A laboratory balance has a draught shield, and this is its clear front. It stands upright in a groove and lifts out upward for cleaning once two corner caps are off. All sizes in mm, from the centre plane and the groove's floor.

- Depth free for it: 3.4 between the caps and the rails' ends.
- Two blocks on the groove's floor, 2 high, have their inner faces 87.3 from the centre.
- Each cap has a cheek from height 252.8 to 258.9, inner face 78.5 from the centre. A latch lies further out, also from 252.8 up.
- Side doors slide past with inner faces 91 from the centre. They can shift inward by 0.3 at the top and 0.4 at the foot. The pane must stay off them.
- A top door slides over it at height 259.7.
- The pane must not hold static charge, and is wiped with 70% ethanol.
- Yearly need: 8,000.

Static charge and ethanol rule out acrylic, so I use float glass, 3 mm thick in the 3.4 mm space. It is cut to outline and its edges are ground.

The pane is 180 mm wide, which closes the front up to 1 mm from each side door. Notched corners locate it sideways. At the foot it narrows to 174 mm between the blocks, and at the top to 156.4 mm between the cheeks, with 0.3 mm play a side at the cheeks and 0.2 mm at the blocks, where the notch's radius takes the rest. That leaves 0.7 mm to a door standing in its middle place. A door pushed hard inward would overlap a 181 mm pane that stands to its side by 0.1 mm. At 180 mm the pane stays off it by 0.4 mm: 1 - 0.3 - 0.3 at the top, and 1 - 0.4 - 0.2 at the foot. The lower notches are only 3 mm wide, so their 3 mm radius runs out to the pane's side, and the outer corner there is only ground, not rounded.

An inside corner in glass starts cracks, so each notch has a radius of 3 mm, one thickness. The lower notches are 4.3 mm high so that this radius clears the 2 mm blocks. The upper shoulders lie at 249 mm, 3.8 mm under the cheeks, for the same reason. The top edge at 258.9 mm leaves 0.8 mm under the top door.

The model, in FreeCAD:

```python
"""Front pane, drawn lying flat: x from the centre plane, y up from the groove's floor, z through the glass.

track_z (the groove's floor), lid_z and cap_z are heights above the bench.
"""

import math

import FreeCAD as App
import Part
from FreeCAD import Vector

track_z = 87
pane_x = 90  # half width, clear of a door pushed inward
glass, play = 3, 0.3
lid_z = 346.7
front_top = lid_z - 0.8
cap_z = 336
cheek_x = 78.5
sill_x = 87.3


def outline(corners):
    """A face through square corners (u, v, radius); radius 0 leaves a corner sharp."""
    points = [Vector(u, v, 0) for u, v, radius in corners]
    arcs = []
    for i, (u, v, radius) in enumerate(corners):
        corner = points[i]
        back = (points[i - 1] - corner).normalize()
        ahead = (points[(i + 1) % len(points)] - corner).normalize()
        middle = corner + (back + ahead) * (radius * (1 - math.sqrt(0.5)))
        arcs.append((corner + back * radius, middle, corner + ahead * radius))
    edges = []
    for i, arc in enumerate(arcs):
        start, end = arc[2], arcs[(i + 1) % len(arcs)][0]
        if corners[i][2]:
            edges.append(Part.Arc(*arc).toShape())
        if (end - start).Length > 1e-6:  # a notch's radius may run out to the next corner
            edges.append(Part.LineSegment(start, end).toShape())
    return Part.Face(Part.Wire(edges))


def both(half):
    """The right half of an outline, and its mirror image."""
    return half + [(-u, v, radius) for u, v, radius in reversed(half)]


sill_h, shoulder_h, front_h = 4.3, cap_z - track_z, front_top - track_z
edge = both([(sill_x - play, 0, 1), (sill_x - play, sill_h, glass), (pane_x, sill_h, 0), (pane_x, shoulder_h, 1),
             (cheek_x - play, shoulder_h, glass), (cheek_x - play, front_h, 1)])

pane = outline(edge).extrude(Vector(0, 0, glass))

result = pane
Part.show(result)
```
